Beans in our wall-hung coffee grinder are kept in an earthenware hopper with a round opening on top. It needs a lid that keeps out light and dust and lifts off with one hand, with no catch or hinge.

The opening is 72 mm across and straight for 12 mm down. Fired pottery varies by 1 to 2 %. The rim round it is flat and about 86 mm across. The wooden wall board behind is 51 mm from the opening's axis, and at least 39 mm is free above the rim. The lid should match the varnished mahogany of that board. Expect steam and greasy fingers. 20,000 a year.

To match the board I turn the lid from mahogany, from a disc with the grain running across it, and varnish it.

It lies on the rim by its own weight. A spigot 69.5 mm across and 12 mm long centres it, with 2.5 mm of play in a nominal mouth. A mouth 2 % small still leaves 1.06 mm. The wood needs that much: steam that adds 4 % of moisture swells the spigot by about 0.7 mm across the grain, which leaves about 0.4 mm. A spigot of 70.5 mm would have only 0.06 mm in that mouth when dry, and would bind when swollen. In a mouth 2 % large the lid can wander 2 mm either way, but it still covers the mouth and stays clear of the board.

The disc is 94 mm across. It overhangs the rim by about 4 mm all round, which gives the fingers a hold without a separate knob, and it clears the wall board by 4 mm. It is 13 mm thick in the middle and falls by 4 mm toward the edge. The edge is rounded above and below and has no thin lip to chip.

The part in FreeCAD (millimetres):

```python
"""Lid."""

import math

import FreeCAD as App
import Part
from FreeCAD import Vector

MOUTH_D = 72
LID_D, LID_T, LID_CROWN, LID_EDGE = 94, 13, 4, 4
SPIGOT_D, SPIGOT_L = MOUTH_D - 2.5, 12  # free in a mouth 2 % small, even when steam has swollen the wood


def rounded(*corners):
    """A face through corners (x, z) or (x, z, rounding), the first one sharp."""
    points = [Vector(c[0], 0, c[1]) for c in corners]
    edges = []
    end = points[0]
    for i in range(1, len(corners)):
        p = points[i]
        if len(corners[i]) > 2:
            r = corners[i][2]
            back = (points[i - 1] - p).normalize()
            ahead = (points[(i + 1) % len(points)] - p).normalize()
            inward = (back + ahead).normalize()
            half = back.getAngle(ahead) / 2
            setback = r / math.tan(half)
            first = p + back * setback
            middle = p + inward * (r / math.sin(half) - r)
            last = p + ahead * setback
            edges.append(Part.LineSegment(end, first).toShape())
            edges.append(Part.Arc(first, middle, last).toShape())
            end = last
        else:
            edges.append(Part.LineSegment(end, p).toShape())
            end = p
    edges.append(Part.LineSegment(end, points[0]).toShape())
    return Part.Face(Part.Wire(edges))


def turn(section):
    """Revolves a section drawn in (radius, z)."""
    return section.revolve(Vector(0, 0, 0), Vector(0, 0, 1), 360)


def lid_section():
    r, spigot = LID_D / 2, SPIGOT_D / 2
    return rounded(
        (0, -SPIGOT_L),
        (spigot, -SPIGOT_L, 2),
        (spigot, 0),
        (r, 0, LID_EDGE),
        (r, LID_T - LID_CROWN, LID_EDGE),
        (r / 2.5, LID_T, 200),
        (0, LID_T),
    )


lid = turn(lid_section())

result = lid
Part.show(result)
```
